Before a bar robot pours, two light sensors at the foot of its shaker check that a glass is there, and this bracket holds them. Take the shaker's axis and underside as datum. Its foot is round, 80 mm across, with one M4 thread in front, 8 mm up and pointing forward. The sensors have M12 × 1 threads, must look straight ahead, and get their 2 mm leads from two slots in the foot, 15 mm to each side of the middle and open up to 10.5 mm high. Nothing may hang below the underside. The bracket is shaken hard with the drink, gets wet with syrup and is wiped clean. We build 40 a year.

One screw could let the bracket turn, so its back is hollowed to the foot's 40 mm radius and wraps round the front of it. A single M4 then pulls it home, and the curve stops it from twisting when the shaker is shaken.

It is a solid block of 6061-T6, 16 mm high, milled from plate in three set-ups. A folded sheet would leave corners for syrup, and would be too thin for the sensors' threads.

The two M12 × 1 threads are 12 mm deep, 30 mm apart and 8 mm up, in line with the lead slots. That leaves 2 mm of metal above and below them. A 6 mm hole runs on from each thread to the foot, so the leads never show.

The screw's head sits in a counterbore 6 mm deep in the front face between the sensors, with 5 mm of metal to each thread.

The model, in FreeCAD:

```python
"""Sensor bracket."""

import FreeCAD as App
import Part
from FreeCAD import Vector

FINE_PITCH = 1.0
CLEARANCE = {2.5: 2.9, 3: 3.4, 4: 4.5, 5: 5.5, 6: 6.6, 8: 9, 10: 11}
COUNTERBORE = {2.5: 5.3, 3: 6.5, 4: 8, 5: 9.5, 6: 11, 8: 15}
CUP_D = 80
BRACKET_THICK, BRACKET_FRONT, BRACKET_HALF, SENSOR_Y, SENSOR_D = 16, 58, 25, 15, 12
BACK = Vector(-1, 0, 0)


def bore(d, depth, x, y):
    """A flat-ended round tool that enters at x and runs back along -x."""
    return Part.makeCylinder(d / 2, depth, Vector(x, y, BRACKET_THICK / 2), BACK)


def drill(d, depth, x, y):
    """A bore with its drill point."""
    point = Part.makeCone(d / 2, 0, 0.3 * d, Vector(x - depth, y, BRACKET_THICK / 2), BACK)
    return bore(d, depth, x, y).fuse(point)


def bracket_plan():
    side = [(BRACKET_FRONT, BRACKET_HALF), (14, CUP_D / 2 + 1)]
    corners = [Vector(x, y, 0) for x, y in side + [(x, -y) for x, y in side[::-1]]]
    return Part.Face(Part.makePolygon(corners + corners[:1]))


bracket = bracket_plan().extrude(Vector(0, 0, BRACKET_THICK))
front_corners = [
    e for e in bracket.Edges
    if abs(e.CenterOfMass.x - BRACKET_FRONT) < 0.01 and abs(e.CenterOfMass.z - BRACKET_THICK / 2) < 0.01
]
bracket = bracket.makeFillet(3, front_corners)
bracket = bracket.cut(Part.makeCylinder(CUP_D / 2, BRACKET_THICK))

# sensors: fine thread, then the pilot drill beyond it
for way in (1, -1):
    bracket = bracket.cut(bore(SENSOR_D, 12, BRACKET_FRONT, way * SENSOR_Y))
    bracket = bracket.cut(drill(SENSOR_D - FINE_PITCH, 12 + 2 * FINE_PITCH, BRACKET_FRONT, way * SENSOR_Y))

# screw, with its counterbore from the front
screw_x = CUP_D / 2 + 12
bracket = bracket.cut(bore(COUNTERBORE[4], BRACKET_FRONT - screw_x, BRACKET_FRONT, 0))
bracket = bracket.cut(drill(CLEARANCE[4], 13, screw_x, 0))

# lead ways
for way in (1, -1):
    bracket = bracket.cut(drill(6, 24, BRACKET_FRONT, way * SENSOR_Y))

result = bracket.removeSplitter()
Part.show(result)
```
